A wind turbine's rotor turns on a fixed shaft. The hub joins two taper roller bearings to the steel plate that carries the blades. z runs upwind from that plate's front face.

- Plate: 20 mm thick, 140 mm bore, six M12 threads on a 166 mm circle.
- Bearing cups: 110 mm, 19 mm wide, seated at z -40 and reaching back; 90 mm, 17 mm wide, seated at z 25 and reaching forward.
- Shaft seals: 110 mm at z -79 to -67; 90 mm at z 50 to 60.
- Behind the plate, rings of 140.2 mm bore slide over the hub as far as z -46.
- A standing part begins at z 65.
- Grease must reach the space between the bearings from the upwind side.
- Loads: 3.5 kN m bending, 4 kN thrust, 800 N m torque.
- Outdoors for 20 years; 300 a year.

Bending governs. The cups open outward, so their load lines meet the axis about 107 mm apart, and 3.5 kN m becomes 33 kN on each bearing. Both seats are ground in one holding, because cups out of line would overload the rollers' ends.

The hub is turned from hollow S355 bar. Each cup shares a straight bore with its seal, and a ledge of 4 or 5 mm backs it. The walls round the seats are 14 and 15 mm thick. Between the ledges the bore tapers and forms the grease room.

The 140 mm body centres in the plate and carries the rings behind it. A flange of 190 x 16 mm bears on the plate's front. The thrust pulls the plate away from it, so its worst screw sees 4 x 3,500 / (6 x 0.166) + 4,000 / 6 = 14,700 N, or 14.7 kN.

A 5 mm hole drilled in from the flange's rim feeds the grease room, from a nipple thread in the flange's front. All but the fits is zinc coated.

CAD program (OpenSCAD, mm):

```openscad
// Hub. Here z = 0 is the plate's back face, so each z is the brief's plus 20.

$fn = 96;
eps = 0.01;

PLATE_T = 20;
HUB_D = 140;
HUB_BACK = -60;
HUB_FRONT = 81;
HUB_FLANGE_D = 190;
HUB_FLANGE_T = 16;
HUB_PCD = 166;
HUB_SCREWS = 6;
GREASE_D = 5;
GREASE_ANGLE = 30;
GREASE_THREAD = 8;
REAR_BEARING = [60, 110, 23.75, 22, 19];  // 30212: bore, outside, width, cone, cup
FRONT_BEARING = [50, 90, 21.75, 20, 17];  // 30210
REAR_CUP_Z = -20;
FRONT_CUP_Z = 45;
HOUSING_FIT = 0.04;
CLEAR_M12 = 13.5;

r = HUB_D / 2 - 0.02;
rear = (REAR_BEARING[1] - HOUSING_FIT) / 2;
front = (FRONT_BEARING[1] - HOUSING_FIT) / 2;
flange = PLATE_T + HUB_FLANGE_T;

// Places spaced evenly about z, each with its x outward.
module around(count, radius = 0, z = 0, start = 0) {
    for (k = [0 : count - 1])
        rotate([0, 0, start + 360 * k / count])
            translate([radius, 0, z])
                children();
}

// A hole down from the origin, open at the top.
module hole(d, depth) {
    translate([0, 0, -depth])
        cylinder(d = d, h = depth + eps);
}

// Half the section of the hub, as (radius, z).
module half_section() {
    polygon([
        [rear + 0.5, HUB_BACK], [r - 2, HUB_BACK], [r, HUB_BACK + 2], [r, PLATE_T],
        [HUB_FLANGE_D / 2, PLATE_T], [HUB_FLANGE_D / 2, flange],
        [front + 20, flange], [front + 14, flange + 6],
        [front + 14, HUB_FRONT - 2], [front + 12, HUB_FRONT],
        [front + 0.5, HUB_FRONT], [front, HUB_FRONT - 1],
        [front, FRONT_CUP_Z], [front - 4, FRONT_CUP_Z],
        [rear - 5, REAR_CUP_Z], [rear, REAR_CUP_Z], [rear, HUB_BACK + 1]
    ]);
}

difference() {
    rotate_extrude($fn = 192)
        half_section();

    around(HUB_SCREWS, HUB_PCD / 2, PLATE_T - 1)
        cylinder(d = CLEAR_M12, h = HUB_FLANGE_T + 2);

    rotate([0, 0, GREASE_ANGLE]) {
        translate([HUB_FLANGE_D / 2, 0, PLATE_T + 6])
            rotate([0, 90, 0]) {
                hole(GREASE_D, HUB_FLANGE_D / 2 - front + 4);  // to the room between the bearings
                hole(6, GREASE_THREAD);  // M6, for the plug
            }
        translate([HUB_PCD / 2 - 4, 0, flange])
            hole(6, GREASE_THREAD);  // M6, for the nipple
    }
}
```
